A robot arm's base has a round window of 100 mm, with four M5 threads around it on a 100 mm square, in a flat milled face that narrows upward, from 123 mm at the foot to 116 mm at 58 mm above the window's centre. This part closes the window and carries, measured from its centre, a 23 mm round signal socket 19 mm up (four M3 screws on a 24 mm square), and a motor connector 20 mm down, with a 59 x 34 mm body and four M4 screws on 83 x 32 mm. Behind the signal socket hangs a small circuit board, 64 x 34 mm, on M3 standoffs, 56 x 26 mm apart. Plugs are pulled by hand, weld dust must stay out, and the firm needs 40 a year.

Everything can hang on one flat plate, so the sockets and the board are wired on the bench and go in together.

I laser-cut it from 5 mm S235. That thickness gives M3 ten turns and M4 seven, so no nuts are needed behind. The plate is 116 mm square, which leaves 8 mm outside the corner screws' centres and just stays within the face, which is 116 mm wide at the plate's upper edge. It can't be made any wider.

The openings are 1 mm larger than the connector bodies: 24 mm round, and 60 x 35 mm. What passes through to the back must clear the round window. The farthest corner of the rectangular opening lies 48 mm from the centre, the board's upper corners 48 mm too, and the outer standoffs 43 mm, all inside the 50 mm radius.

The M5 holes are clearance holes, and the plate is painted black.

CAD program (CadQuery, mm):

```python
"""Socket panel, laid flat: the origin is the centre of its back, y points up and z outward."""

import cadquery as cq

CLEAR = {3: 3.4, 4: 4.5, 5: 5.5, 6: 6.6, 8: 9, 10: 11, 12: 13.5, 16: 17.5, 20: 22}  # ISO 273, medium

PANEL = (116, 116, 5)
PANEL_SCREWS = (100, 100)
BOARD_SCREWS = (56, 26)
SOCKET, SOCKET_SCREWS, SOCKET_V = (32, 23, 36), (24, 24), 19  # M23, for the encoders
MOTOR_SOCKET_SCREWS = (83, 32)
MOTOR_SOCKET_PORT = (60, 35)
MOTOR_SOCKET_V = -20


def slab(width, depth, thickness, radius):
    return (
        cq.Workplane("XY")
        .box(width, depth, thickness, centered=(True, True, False))
        .edges("|Z")
        .fillet(radius)
    )


panel = slab(*PANEL, radius=6)
panel = panel.faces(">Z").workplane(origin=(0, SOCKET_V, 0)).hole(SOCKET[1] + 1)
panel = panel.cut(slab(*MOTOR_SOCKET_PORT, PANEL[2], radius=3).translate((0, MOTOR_SOCKET_V, 0)))

for spacing, v, d in [
    (PANEL_SCREWS, 0, CLEAR[5]),
    (BOARD_SCREWS, SOCKET_V, 3),
    (SOCKET_SCREWS, SOCKET_V, 3),
    (MOTOR_SOCKET_SCREWS, MOTOR_SOCKET_V, 4),
]:
    panel = panel.faces(">Z").workplane(origin=(0, v, 0)).rarray(*spacing, 2, 2).hole(d)

result = panel
```
